Under the nose of a crop-spraying drone, one bracket carries an obstacle radar of 130 g and a camera of 60 g, both looking forward. The datum is the frame's flat underside on the centre line, at a row of two M4 screws 45 mm to each side; the sensors' mounting plane is upright, 11 mm ahead of that row. The radar's centre is 44 mm to the right and 41.5 mm down. Its four M3 screws come from the front, 52 mm to each side of its centre, 12.5 and 44.5 mm below the frame. The camera has two M3 threads in its back, 68 mm to the left, 26.5 and 47.5 mm down. Each sensor's cable leaves from its back. Rotor vibration at about 100 Hz, rain and spray mist act on it. One is needed per drone, 1,000 a year.

Two flat mounting faces at a right angle call for one sheet with one bend. I use 3 mm 5052-H32, which folds over an inside radius of 3 mm, and anodise it against spray. At this volume laser cutting needs no tool of its own.

The radar's screws come from the front, so their M3 nuts are clinched into the sheet and nobody has to hold them. The camera has its own threads, so it gets plain 3.4 mm holes and is screwed from behind. Holes of 10 and 8 mm let the cables through.

The sheet keeps at least 6 mm from the radar nuts' centres to its edges. The right-hand ear stops 6.5 mm below the frame, clear of the bend, so the fold is 174 mm wide instead of the plate's full 187. Between the two sensors the sheet is cut back to 16.5 mm below the frame.

The rotors' 100 Hz set the sheet's thickness, as 2 mm would be too soft. A 174 x 2 mm section has 116 mm⁴, or 8.1 N m² in aluminium; over the 23.5 mm from the screw row to the upper radar nuts that gives 346 N m/rad. Radar and camera have about 0.0004 kg m² about the fold, so they would nod at 150 Hz if the whole width were held, and at about 90 Hz if only some 60 mm near the two screws worked. The 3 mm sheet raises the range 1.8 times, to about 160 to 270 Hz; a tap test on the first one has to confirm it. I ask the assembly's designer for M3x10 screws at the radar: through its 4 mm ears and this sheet, M3x8 would end 0.5 mm short of the nuts' far ends. In 3 mm sheet the edges of the two M4 holes are only 2.75 mm from the bend, and those of the upper nuts' holes 4.4 mm, less than twice the thickness; these four must be drilled after folding, or the fold pulls them out of round.

The part in build123d (millimetres):

```python
"""Nose bracket. Carries the obstacle radar and the camera.

The origin is on the ground under the drone's middle; forward is -x, right is +y and up is +z.
The brief's datum, on the frame's underside at the screw row, is at x = -203, y = 0, z = 315.5.
"""

from build123d import *

ARM_Z = 342                       # height of the frame's middle above the ground
CLEAR = {3: 3.4, 4: 4.5, 5: 5.5}  # clearance holes
CLINCH = {3: 4.2, 4: 5.4}         # holes of self-clinching nuts and standoffs
FRAME_H, DECK_T = 48, 2.5
FRAME_LOW = ARM_Z - FRAME_H / 2
DECK_LOW = FRAME_LOW - DECK_T
CROSS_X = 209
RAIL_SCREW_IN = 6
CROSS_SCREWS_Y = (45, 100, 122)
NOSE_X, NOSE_T, NOSE_BEND = -214, 3, 3   # thick enough to keep the sensors from nodding at the rotors' 100 Hz
RADAR_Y = 44
RADAR_Z = 274
RADAR_SCREWS = [(y, z) for y in (-52, 52) for z in (-3, 29)]
CAMERA_Y = -68
CAMERA_Z = 277
CAMERA_SCREWS = (-9, 12)


def flat(points, plane=Plane.XY):
    """A face inside a polygon."""
    return plane * Face(Wire.make_polygon([(u, v, 0) for u, v in points]))


def rod(d, a, b, d_end=None):
    """A cylinder or cone from a to b."""
    way = Vector(b) - Vector(a)
    plane = Plane(a, z_dir=way)
    return Solid.make_cone(d / 2, d_end / 2, way.length, plane) if d_end else Solid.make_cylinder(d / 2, way.length, plane)


def bent(line, thick, radius):
    """The section of a strip whose middle runs through the points, with round bends."""
    with BuildSketch() as sketch:
        with BuildLine():
            FilletPolyline(*line, radius=radius + thick / 2)
        trace(line_width=thick)
    return sketch.sketch


NOSE_FLANGE = -194
NOSE_OUTLINE = [(-84, DECK_LOW), (-84, CAMERA_Z - 16), (-52, CAMERA_Z - 16), (-52, 299), (-15, 299), (-15, RADAR_Z - 10), (103, RADAR_Z - 10), (103, 309), (90, 309), (90, DECK_LOW)]
NOSE_HOLES = [(CAMERA_Y, CAMERA_Z + z, CLEAR[3]) for z in CAMERA_SCREWS] + [(CAMERA_Y, CAMERA_Z + 1.5, 8), (RADAR_Y, RADAR_Z + 4, 10)]
NOSE_NUTS = [(RADAR_Y + y, RADAR_Z + z, CLINCH[3]) for y, z in RADAR_SCREWS]
NOSE_SCREWS = [(RAIL_SCREW_IN - CROSS_X, y) for y in (-CROSS_SCREWS_Y[0], CROSS_SCREWS_Y[0])]

x, top = NOSE_X + NOSE_T / 2, DECK_LOW - NOSE_T / 2
with BuildPart() as part:
    extrude(Plane.XZ * bent([(NOSE_FLANGE, top), (x, top), (x, 250)], NOSE_T, NOSE_BEND), 120, both=True)
    extrude(flat(NOSE_OUTLINE, Plane.YZ), 300, both=True, mode=Mode.INTERSECT)
    add([rod(d, (NOSE_X, y, z), (NOSE_X + NOSE_T, y, z)) for y, z, d in NOSE_HOLES + NOSE_NUTS], mode=Mode.SUBTRACT)
    add([rod(CLEAR[4], (x, y, DECK_LOW - NOSE_T), (x, y, DECK_LOW)) for x, y in NOSE_SCREWS], mode=Mode.SUBTRACT)

result = part.part
```
